- Cantilever that carries a 7.5 kg placement head on rails.
- Right-handed axes: x from the carriage's face to the tip, y from the rails' seat toward the head, z up from mid-height.
- Carriage: M8 threads at y -178 and +32, z ±35; 6 mm dowels at y -158 and +15, z +23.
- Two size 15 ball rails, x 70 to 750, z ±35, with M4 screws every 60 mm. The lower one is pushed against three 4 mm dowels at x 140, 380 and 680, z -44.5.
- Between the rails: a stop for the head at each end (M5 at x 86 and 104, and at x 721 and 739, z ±10), which takes 4 kN in a crash; limit magnets (M3 at x 163 and 662, z +12); and a glued scale along z 0.
- On top, at z 55: a motor bracket (M6 at x 35 and 74, y -82 and -52) and a belt tensioner (M5 at x 722 and 752, y -36 and -20).
- Also on top, with M4 screws: a cable comb (x 160, y -62.5 and -17.5), the end of an energy chain (x 183, y -50 and -30) and a cable tray (x 697, y -40).
- The head works out to x 660 and is accelerated at 30 m/s² along y. The arm must be light and settle quickly.
- 300 a year, indoors.

Stiffness for its mass decides this arm. The head pushes with 7.5 x 30 = 225 N at 660 mm, a moment of 149 N m. At the root that is about 1 MPa. A crash is harder on the arm: 4 kN, 36 mm in front of the rails' seat, tips a stop with 144 N m, and its foot pulls and presses on the wall behind with about 3.7 kN. Across the wall's 96 mm from top to bottom that makes 3.7 x 96 / 8 = 44 N m, or some 53 MPa if 50 mm of the 10 mm wall share it. A356 yields at about 80 MPa even as cast, so strength suffices. Bending, worked with the section at mid-length, is roughly 0.06 mm under full acceleration; that is to be measured.

So it is a hollow box, 110 mm high, which tapers from 140 mm deep at the root to 64 at the tip, where the moment runs out. Top and bottom walls are 7 mm, and 12 mm near the root, where the motor bracket's M6 threads are. The wall behind the rails is 10 mm, to hold their M4 threads. Two inner ribs keep the box square.

A356, sand cast round one core, gives that shape in one piece. Two windows in the back and the open ends support the core, and the outside has 1.5° of draft from mid-height. The root spreads into a 240 mm flange for the M8 screws. Rail seat, root and top are milled in one set-up, so they stay square.

Left as cast, the top would be too uneven for the motor bracket: 0.5 mm out of flat over its 52 mm tilts the pulley by 0.55°, and a timing belt allows about 0.25°. So the casting has 3.5 mm more on top, which is milled back to z 55 for the bracket and the tensioner.

The part in CadQuery (millimetres):

```python
"""Rear arm, from a datum that travels along y with its gantry: the brief's x, y, z are here 250 - x, -40 - y, 1140 + z.
The sizes below draw its mirror image, the front arm, whose y has the other sign."""

import cadquery as cq

BOTH = (-1, 1)
CARRIAGE_FACE = 250
LIMIT_ABOVE = 12
X_BUFFER_LONG = 25
ARM_FACE, ARM_Z, ARM_HIGH, ARM_TIP = 40, 1140, 110, -522
ARM_BACK, ARM_WALL, ARM_FACE_WALL, DRAFT = (-100, -24), 7, 10, 1.5  # the back at root and tip
ARM_TOP = ARM_Z + ARM_HIGH / 2
ROOT, ROOT_Y = 20, (-148, 92)
NECK = CARRIAGE_FACE - ROOT
ARM_RIBS, ARM_WINDOWS = (-20, -270), (105, -145)
X_RANGE = (-410, 85)
X_MIDDLE = -160
MOUNT_HALF = 66
X_STOPS = [x + s * (MOUNT_HALF + 2 + X_BUFFER_LONG) for x, s in zip(X_RANGE, BOTH)]


def arm_back(x):
    """The arm's back at the parting."""
    return ARM_BACK[1] + (ARM_BACK[0] - ARM_BACK[1]) * (x - ARM_TIP) / (NECK - ARM_TIP)


def arm_room(x0, x1, lid=ARM_WALL, inset=0):
    """A stretch of the arm's cored hollow."""
    radius = 7
    high = ARM_HIGH - 2 * (lid + inset)
    front = ARM_FACE - ARM_FACE_WALL - inset
    sections = []
    for x in (x0, x1):
        back = arm_back(x) + ARM_WALL + 1 + inset
        section = (
            cq.Workplane("YZ", origin=(x, (front + back) / 2, ARM_Z))
            .rect(front - back - 2 * radius, high - 2 * radius)
            .offset2D(radius)
        )
        sections.append(section.val())
    return cq.Workplane(obj=cq.Solid.makeLoft(sections))


def arm_plan(stock=0):
    """The arm with its root flange, seen from above; stock is what the founder adds to the machined faces."""
    root = CARRIAGE_FACE + stock
    corners = [
        (ARM_TIP, ARM_FACE + stock, 5),
        (ARM_TIP, ARM_BACK[1], 5),
        (NECK, ARM_BACK[0], 16),
        (NECK, ROOT_Y[0], 5),
        (root, ROOT_Y[0], 5),
        (root, ROOT_Y[1], 5),
        (NECK, ROOT_Y[1], 5),
        (NECK, ARM_FACE + stock, 6),
    ]
    points = [cq.Vector(x, y, ARM_Z) for x, y, _ in corners]
    plan = cq.Face.makeFromWires(cq.Wire.makePolygon(points, close=True))
    for point, (_, _, radius) in zip(points, corners):
        corner = min(plan.Vertices(), key=lambda v: (v.Center() - point).Length)
        plan = plan.fillet2D(radius, [corner])
    return plan.outerWire()


ARM_STOCK, HEAD_SEAT = 3.5, NECK + 3
ARM_CUTS = [  # milled off the casting: the rails' seat with one wing's back, the other wing's back, and the root
    (ARM_TIP - 40, HEAD_SEAT, ARM_FACE, ROOT_Y[1] + 40),
    (HEAD_SEAT - 30, HEAD_SEAT, ROOT_Y[0] - 40, ROOT_Y[0] + 30),
    (CARRIAGE_FACE, CARRIAGE_FACE + 50, ROOT_Y[0] - 40, ROOT_Y[1] + 40),
]

arm = (
    cq.Workplane("XY", origin=(0, 0, ARM_Z))
    .add(arm_plan(ARM_STOCK))
    .toPending()
    .extrude(ARM_HIGH / 2, taper=DRAFT)
    .mirror("XY", (0, 0, ARM_Z), union=True)
)

for x0, x1, y0, y1 in ARM_CUTS:
    arm = arm.cut(
        cq.Workplane("XY", origin=(x0, y0, ARM_Z - ARM_HIGH))
        .box(x1 - x0, y1 - y0, 2 * ARM_HIGH, centered=False)
        .edges("|Z")
        .fillet(11)
    )

# The hollow with its two ribs and its windows
arm = (
    arm.cut(arm_room(CARRIAGE_FACE + 4, 144, lid=12))
    .cut(arm_room(150, ARM_RIBS[0]).faces("<X or >X").edges().fillet(3))
    .cut(arm_room(ARM_RIBS[0] - 6, ARM_RIBS[1]).faces("<X or >X").edges().fillet(3))
    .cut(arm_room(ARM_RIBS[1] - 6, ARM_TIP - 4).faces(">X").edges().fillet(3))
)
for x in ARM_RIBS:
    arm = arm.cut(arm_room(x + 2, x - 8, inset=12))
for x in ARM_WINDOWS:
    y = arm_back(x + 50) - 2
    arm = arm.cut(
        cq.Workplane("XY", origin=(x, y, ARM_Z))
        .box(90, -y, 48, centered=(True, False, True))
        .edges("|Y")
        .fillet(20)
    )

# Root: clearance holes for the screws, and dowel holes
seat = cq.Workplane("YZ", origin=(HEAD_SEAT, 0, ARM_Z))
arm = arm.cut(seat.pushPoints([(y, s * 35) for y in (-138, 72) for s in BOTH]).circle(9 / 2).extrude(ROOT - 3))
flange = cq.Workplane("YZ", origin=(CARRIAGE_FACE, 0, ARM_Z))
arm = arm.cut(flange.pushPoints([(y, 23) for y in (-118, 55)]).circle(6.02 / 2).extrude(-12))

# Face: tapped holes for the rails, the stops and the limit magnets, and the rails' pins
front = cq.Workplane("XZ", origin=(0, ARM_FACE, ARM_Z))
through = ARM_FACE_WALL + 1
rail_holes = (
    cq.Workplane("XZ", origin=(X_MIDDLE, ARM_FACE, ARM_Z))
    .rarray(60, 70, 12, 2)
    .circle(4 / 2)
    .extrude(through)
)
stop_holes = (
    front.pushPoints([(stop - s * x, z) for stop, s in zip(X_STOPS, BOTH) for x in (14, 32) for z in (-10, 10)])
    .circle(5 / 2)
    .extrude(through)
)
limit_holes = (
    front.pushPoints([(x + s * 2, LIMIT_ABOVE) for x, s in zip(X_RANGE, BOTH)])
    .circle(3 / 2)
    .extrude(through)
)
rail_pins = (
    front.pushPoints([(X_MIDDLE + x, -35 - 15 / 2 - 2) for x in (-270, 30, 270)])
    .circle(3.98 / 2)
    .extrude(7)
)
arm = arm.cut(rail_holes).cut(stop_holes).cut(limit_holes).cut(rail_pins)

# Top: tapped holes for the motor bracket, the belt tensioner, and the tray, comb and chain
top = cq.Workplane("XY", origin=(0, 0, ARM_TOP))
through = ARM_WALL + 1
bracket_holes = top.pushPoints([(x, y) for x in (176, 215) for y in (-42, -12)]).circle(6 / 2).extrude(-13)
tensioner_holes = top.pushPoints([(x, y) for x in (-502, -472) for y in (4, 20)]).circle(5 / 2).extrude(-through)
tray_holes = (
    top.pushPoints([(-447, 0), (90, -22.5), (90, 22.5), (67, -10), (67, 10)])
    .circle(4 / 2)
    .extrude(-through)
)
arm = arm.cut(bracket_holes).cut(tensioner_holes).cut(tray_holes)

result = arm.mirror("XZ")
```
